- Fixed black ring that fills the gap between a robot's trunk and its turning shoulder. One part should serve both sides; 200 a year.
- Datum: the shoulder's turning axis, with z outward from the trunk's middle and y up.
- Trunk shells: opening of 76.5 mm radius.
- Turning cap: edge of 73 mm radius at z = 140.5. Children's fingers must not enter.
- Frame plate: outer face at z = 125.76, 4.76 mm thick, M4 threads at (±22, −58). Near the top it is 62 mm wide. Lower down it widens, and at 76 mm radius it reaches x = ±43.
- Two M5 button heads, 9.5 mm across, stand on the plate at (±23, 48).
- The arm's bracket sweeps a radius of 46 mm outside the plate.
- Load: a child's grip. Dry rooms.

The ring has to look like a plain band from outside and find its hold on a plate hidden within. So it is a 3 mm barrel of 76 mm radius, 0.5 mm inside the trunk opening, with a 3 mm web that lies on the plate.

The barrel runs from z = 112 to 139 and ends 1.5 mm short of the turning cap, a gap too narrow for a finger. A lip turned in to 70 mm radius hides the inside.

The web is open to 55 mm radius, which clears the bracket by 9 mm. It has two M4 holes at the bottom and two notches of 12 mm diameter round the button heads. Behind the web the barrel is cut away over 112 mm at the bottom, where the frame plate would run into it.

Every feature is symmetrical left to right, so one print in tough resin, painted black, fits both shoulders.

The part in build123d (millimetres):

```python
"""Shoulder ring. Built about z, which points out of the trunk; y is up."""

from build123d import *

FAR = 700  # reach of cutting bodies
SHOULDER_Z = 865
SHOULDER_X = 128
WALL = 3
RING_R, RING_X = 76, (112, 139)
FLANGE_STAND = 7
PLATE_T = 4.76
CAGE_X = SHOULDER_X - FLANGE_STAND
BEAM_SCREWS = [(-23, 913), (23, 913)]
RING_SCREWS = [(-22, -58), (22, -58)]
CLEAR = {2: 2.4, 3: 3.4, 4: 4.5, 5: 5.5, 6: 6.6}


def block(x0=-FAR, x1=FAR, y0=-FAR, y1=FAR, z0=-FAR, z1=2 * FAR):
    return Solid.make_box(x1 - x0, y1 - y0, z1 - z0, Plane((x0, y0, z0)))


def rod(d, at, way, length=FAR / 2):
    return Solid.make_cylinder(d / 2, length, Plane(at, z_dir=way))


def turned(*profile):
    """A body of revolution about z through (radius, z)."""
    return Solid.revolve(Face(Wire.make_polygon([(r, 0, z) for r, z in profile])), 360, Axis.Z)


Z = Vector(0, 0, 1)


def cut(*bodies):
    """Takes bodies away from the part being built."""
    add(list(bodies), mode=Mode.SUBTRACT, clean=False)


(inner, outer), web = RING_X, CAGE_X + PLATE_T
with BuildPart() as part:
    add(turned((RING_R - WALL, inner), (RING_R, inner), (RING_R, outer - 2), (RING_R - 2, outer), (RING_R - 6, outer), (RING_R - 6, outer - WALL),
               (RING_R - WALL, outer - WALL), (RING_R - WALL, web + WALL), (55, web + WALL), (55, web), (RING_R - WALL, web)))
    cut(block(-56, 56, y1=0, z1=web), *(rod(CLEAR[4], (x, y, web), Z, WALL) for x, y in RING_SCREWS))
    cut(*(rod(12, (y, z - SHOULDER_Z, web), Z, WALL) for y, z in BEAM_SCREWS))

result = part.part
```
